- Job: close the side of a robot's shoulder, where a servo motor sticks out, and keep dust, spatter and coolant mist from it.
- Datum: the motor's axis on the cover's seat; x toward the robot's back, y up.
- The seat's outline is a circle of R108 round the datum and one of R30 round (68, −106), joined by tangents. The smaller end gives room to the motor's plugs and leads.
- M5 threads in the seat at (34, 94), (−34, −94), (−100, 0) and (87, −117). A gasket lies between.
- The motor is 130 mm square and stands 72 mm out of the seat.
- It must bear knocks from workpieces, and come off with a straight key for service.
- 300 are needed each year.

A deep shell with a drop-shaped rim could be drawn from sheet, but 300 a year don't pay for the dies. It is sand cast in A356 with 4 mm walls, which also take knocks. Only the rim is milled, to seat on the gasket, and the screw seats are spot-faced.

The sides follow the seat's outline and lean in by 2 mm over their height, so the pattern draws. Above that the shell slopes in to a smaller flat face. It is 105 mm high, which leaves about 30 mm behind the motor.

Where the screws stand, the shell is about 80 mm high, and screws through it would be nearly 90 mm long. Instead, four notches 13 mm wide run down the outside to seats 8 mm above the rim. M5 screws of 16 mm reach the threads from there, and a straight key reaches the screws. Each notch is lined with 4 mm of metal on the inside, so the shell stays closed.

The part in CadQuery (millimetres):

```python
"""Shoulder cover."""

import math
import cadquery as cq

STOCK = 3  # on cast faces that are machined
DRAFT = 1.1
SLOPE = math.tan(math.radians(DRAFT))
CLEAR = {3: 3.4, 4: 4.5, 5: 5.5, 6: 6.6, 8: 9, 10: 11, 12: 14}
SHOULDER_NEAR = -52
SHOULDER_END = -158
DROP_RIM, DROP_KNEE, DROP_FACE = (108, 30, 68, -106), (106, 28, 68, -106), (69, 19, 49, -97)  # radius, tip radius, tip x and y
DROP_SCREWS, DROP_SCREW_R = (20, 200, 270), 100
TIP_SCREW, TIP_SCREW_R = 120, 22  # the fourth screw, from the middle of the tip


def polar(r, angle):
    return r * math.cos(math.radians(angle)), r * math.sin(math.radians(angle))


def radial(centre, r, angle):
    """A place moved out to a radius, with x pointing away from the centre."""
    return cq.Location((*centre, 0)) * cq.Location((0, 0, 0), (0, 0, 1), angle) * cq.Location((r, 0, 0))


DROP_SEATS = [*[radial((0, 0), DROP_SCREW_R, 90 - angle) for angle in DROP_SCREWS], radial(DROP_RIM[2:], TIP_SCREW_R, 90 - TIP_SCREW)]


def drop(z, size, less=0):
    """The shoulder cover's outline: a circle with a tip that houses the motor's plugs."""
    r, tip, x, y = size[0] - less, size[1] - less, *size[2:]
    way, spread = math.degrees(math.atan2(y, x)), math.degrees(math.acos((r - tip) / math.hypot(x, y)))
    big = [polar(r, way + a) for a in (spread, 180, -spread)]
    small = [(x + u, y + v) for u, v in (polar(tip, way + a) for a in (-spread, 0, spread))]
    return (
        cq.Workplane("XY", origin=(0, 0, z))
        .moveTo(*big[0])
        .threePointArc(big[1], big[2])
        .lineTo(*small[0])
        .threePointArc(small[1], small[2])
        .close()
        .val()
    )


NOTCH_SEAT, NOTCH_STOCK, NOTCH_W, COVER_WALL = 8, 1.6, 13, 4


def notches(seats, low, high, more=0):
    """Grooves down a cover's side; with more, the metal that lines them inside."""
    def groove(z, grow):
        half = NOTCH_W / 2 + more + grow
        wire = cq.Wire.makePolygon(
            [cq.Vector(*p, z) for p in ((-half, -half), (30, -half - 1), (30, half + 1), (-half, half))],
            close=True,
        )
        return wire.fillet2D(half - 0.2, [v for v in wire.Vertices() if v.X < 0])
    solid = cq.Solid.makeLoft([groove(low, 0), groove(high, (high - low) * SLOPE)], True)
    return cq.Compound.makeCompound([solid.moved(seat) for seat in seats])


DROP_H = SHOULDER_NEAR - SHOULDER_END - 1


def shell(wall):
    return cq.Workplane(obj=cq.Solid.makeLoft([
        drop(-STOCK, DROP_RIM, wall),
        drop(DROP_H - 29 - wall / 2, DROP_KNEE, wall),
        drop(DROP_H - wall, DROP_FACE, wall / 2),
    ], True))


room = shell(COVER_WALL).cut(notches(DROP_SEATS, -STOCK, DROP_H, COVER_WALL))
casting = (
    shell(0)
    .faces(">Z").edges().fillet(6)
    .cut(notches(DROP_SEATS, NOTCH_SEAT + NOTCH_STOCK, DROP_H))
    .cut(room)
)

# rim
rim = cq.Workplane("XY", origin=(0, -16, 0)).box(220, 250, STOCK, centered=(True, True, False)).translate((0, 0, -STOCK))

# screw seats and screw holes
result = (
    casting.cut(rim)
    .copyWorkplane(cq.Workplane("XY", origin=(0, 0, NOTCH_SEAT + NOTCH_STOCK)))
    .pushPoints([seat.toTuple()[0][:2] for seat in DROP_SEATS])
    .cboreHole(CLEAR[5], 11, NOTCH_STOCK)
)
```
